The earth contact of a motor's power socket joins the cable plug to a short lead, which runs to a screw on the housing.

What it has to meet, with heights from the socket's seat:
- The plug takes a blade 1.5 mm wide and 0.6 thick.
- The phase contacts beside it end at +2.0; earth must connect first and part last.
- The socket is moulded round it, with a floor from -3.8 to -2.3.
- The lead is 0.35 mm2 stranded copper. It is soldered on below the floor, and must hold by itself while that is done.
- The opening the socket drops through is 6.1 long; there is free room down to -9.
- Wash-down machines, housing at 100 C.
- 60,000 a year.

Earth has to make contact before the phases do, so the tip stands at +3.2, 1.2 mm above theirs.

Below the floor the blade widens to a tail of 2.4 with an eye 1 mm across, centred at -5.8. The bare strands, about 0.8 thick, are hooked through it, so the joint holds mechanically before and after soldering. The metal round the eye is 0.7 wide at the sides and the end. The tail stops at -7.0, inside the free room.

A cross plate 4.7 long and 1 high keeps the blade from being drawn out with the plug: its upper 0.7 is buried in the moulded floor, with 0.8 of plastic above it. There is no plastic under the plate, so against a plug going in or a tug on the lead, which both press it down, the plate alone would leave the blade only the plastic's grip. A hole 0.6 across, on the blade's centre line at -3.3, therefore lies within the floor's thickness: the plastic fills it and locks the blade both ways.

All of this is one flat outline, pierced and blanked from 0.6 mm phosphor bronze. Silver plating serves both the contact and the solder.

The part in CadQuery (millimetres):

```python
"""Earth blade."""

import cadquery as cq

BLADE_T = 0.6
POWER_BELOW = 3.8
POWER_BLADE_W = 1.5
EARTH_TIP = 3.2
FORK_L = 4.7
FORK_BELOW = 5.8
FORK_PLATE = (0.7, 0.3)
EARTH_TAIL_W = 2.4
EARTH_EYE_D = 1
EARTH_LOCK_D, EARTH_LOCK_BELOW = 0.6, 3.3  # a hole that the floor's plastic fills, against a push or pull downward


def both_sides(right):
    """A symmetric outline from the corners of its right side."""
    return right + [(-x, y) for x, y in right[::-1]]


def pointed(width, tip):
    """The right side of a flat contact's tip."""
    point = min(width / 4, 0.4)
    return [(width / 2, tip - 1.5 * point), (width / 2 - point, tip)]


def keyed_outline(width, tip, tail, key_from, key_to, key):
    """A flat contact along y with a wider key that the moulding locks in; tail is (wide, long)."""
    return both_sides([(tail[0] / 2, -tail[1]), (tail[0] / 2, key_from), (key / 2, key_from), (key / 2, key_to), (width / 2, key_to), *pointed(width, tip)])


EARTH_BLADE_OUTLINE = keyed_outline(POWER_BLADE_W, EARTH_TIP, (EARTH_TAIL_W, FORK_BELOW + EARTH_TAIL_W / 2), -FORK_PLATE[1] - POWER_BELOW,
                                    FORK_PLATE[0] - POWER_BELOW, FORK_L)


def make_earth_blade():
    """Longer than the others, so that it mates first; its lead is hooked through the eye before it is soldered."""
    return (
        cq.Workplane("XY")
        .polyline(EARTH_BLADE_OUTLINE)
        .close()
        .extrude(BLADE_T / 2, both=True)
        .faces(">Z")
        .workplane(origin=(0, 0, 0))
        .pushPoints([(0, -FORK_BELOW)])
        .hole(EARTH_EYE_D)
        .pushPoints([(0, -EARTH_LOCK_BELOW)])
        .hole(EARTH_LOCK_D)
    )


result = make_earth_blade()
```
